- Carries the type marking of a glass pH probe. Users wipe the outside with ethanol for years, so the marking must be out of reach.
- Room: inside a clear tube of 10 mm bore. Measured from the probe's tip, the straight bore starts at 21 mm, and the lower edge of a filling hole is at 106 mm.
- A 1.8 mm glass capillary runs the whole height at the back, centred 3.85 mm from the tube's axis. It hangs in later and must not catch.
- The liquid's level has to stay visible.
- Goes in from the open top; no adhesive may touch the liquid.
- Stands in glycerin and salt solution, -10 to 100 °C.
- 6,000 a year.

With no adhesive allowed, the label has to hold itself. It is a strip of clear polyester film, die cut and curled, that springs open against the bore.

The film is 0.1 mm thick. The strip is 60 mm tall and stands from 41 to 101 mm, below the filling hole. It wraps 250° of the bore, about 21.7 mm of width against a girth of 31.4 mm, so its edges can't overlap. The 110° gap faces the capillary, which has only 0.25 mm between itself and the glass and could otherwise catch on the film's edge as it is lowered.

Clear film leaves the level visible. How long the print and the film last in hot salt solution needs a soak test. Polyester softens from about 75 °C, so the hot strip slowly takes the bore's curl and loses much of its spring. It weighs only 0.18 g and needs little grip, but the soak, at 100 °C, has to show that it still stays put.

The model, in CadQuery:

```python
"""Label. Clear film that springs open against the tube's bore, its gap toward the capillary."""

import cadquery as cq

SHAFT_D = 12
TUBE_WALL = 1
LABEL_Z, LABEL_L = 41, 60
LABEL_T, LABEL_WRAP, LABEL_SPRING = 0.1, 250, 0.02
TUBE_BORE = SHAFT_D - 2 * TUBE_WALL

label = (
    cq.Workplane("XZ")
    .moveTo(TUBE_BORE / 2 + LABEL_SPRING - LABEL_T, LABEL_Z)
    .rect(LABEL_T, LABEL_L, centered=False)
    .revolve(LABEL_WRAP, (0, 0, 0), (0, 1, 0))
    .rotate((0, 0, 0), (0, 0, 1), -90 - LABEL_WRAP / 2)
)

result = label
```
